Background: in a 200 V servo motor each stator tooth is wound separately. Something thin must part the coil from the steel along each flank, and from a neighbouring coil of another phase.

- Tooth 5 mm wide; its flank runs from the shoe at radius 16.2 to the yoke at 24.2, with 0.35 corner radii. The shoe stands 0.7 out from the flank.
- Stack 30.8 long. Plastic caps on both ends carry the wire round; anything on the flank that stands over 0.3 past the stack gets in the wire's way.
- The next tooth's space begins at a line 15° from this tooth's centreline. Where the next coil is of another phase, a separate film 0.125 thick stands on that line and parts the two.
- The coil, 70 turns, goes on after this part and must end up covered at the yoke side.
- Copper at 120 C.
- Two a tooth, twelve teeth: 1.44 million a year.

Every tenth of a millimetre here costs copper, so I use PET film 0.125 mm thick, cut flat on a steel-rule die and folded as it is pushed onto the tooth.

The back covers the 8 mm flank. A foot reaches 1.65 out over the shoe, past its 0.7 edge, so the innermost turns can't touch steel. The other leg runs along the yoke and ends in a flap 1.45 deep. The flap stays open for winding and is then turned down beside the coil, 0.03 clear of a film on the dividing line.

The legs are 34.8 long and pass the stack by 2 mm at each end, which lengthens the path round their edges. The back is notched to stand only 0.3 past the stack, so the wire can turn the corner. The folds follow the slot's 0.35 radius.

CAD program (build123d, mm):

```python
"""Slot liner."""

from functools import cache
from math import cos, radians, tan
from build123d import *

TEETH = 12
SHEET = 0.35
LAYERS = 88
STACK_L = SHEET * LAYERS  # the die stacks to this length within half a sheet
TOOTH_W = 5
SHOE_Y = 16.2
YOKE_Y = 24.2
SLOT_R = 0.35
FILM, LINER_LAP, LINER_WING, LINER_FOOT, LINER_FLAP, FLAP_GAP = 0.125, 0.3, 2, 1.65, 1.45, 0.03


def lean(height, angle):
    return height * tan(radians(angle))


HALF_PITCH = 180 / TEETH


@cache
def liner_path():
    """The middle of the film, with its back on x = 0 about y = 0: a foot on the shoe, the back, a leg under the yoke and its flap."""
    middle, low, high = (SHOE_Y + YOKE_Y) / 2, SHOE_Y + FILM / 2, YOKE_Y - FILM / 2
    flap = [(lean(y, HALF_PITCH) - (FLAP_GAP + FILM) / cos(radians(HALF_PITCH)) - TOOTH_W / 2, y - middle) for y in (high, YOKE_Y - LINER_FLAP)]
    with BuildLine() as path:
        FilletPolyline((LINER_FOOT, low - middle), (FILM / 2, low - middle), (FILM / 2, high - middle), *flap, radius=SLOT_R - FILM / 2)
    return path.wire()


@cache
def make_slot_liner():
    """Film on a tooth's flank, whose flap is turned down over the wound coil. It passes the stack at both ends; its back is notched there for the wire."""
    path = liner_path()
    with BuildPart() as liner:
        with BuildSketch():
            trace(path.edges(), FILM)
        extrude(amount=STACK_L / 2 + LINER_WING, both=True)
        with Locations(*[(0, 0, side * (STACK_L / 2 + LINER_LAP + LINER_WING / 2)) for side in (1, -1)]):
            Box(2 * SLOT_R, YOKE_Y, LINER_WING, mode=Mode.SUBTRACT)
    return liner.part


result = make_slot_liner()
```
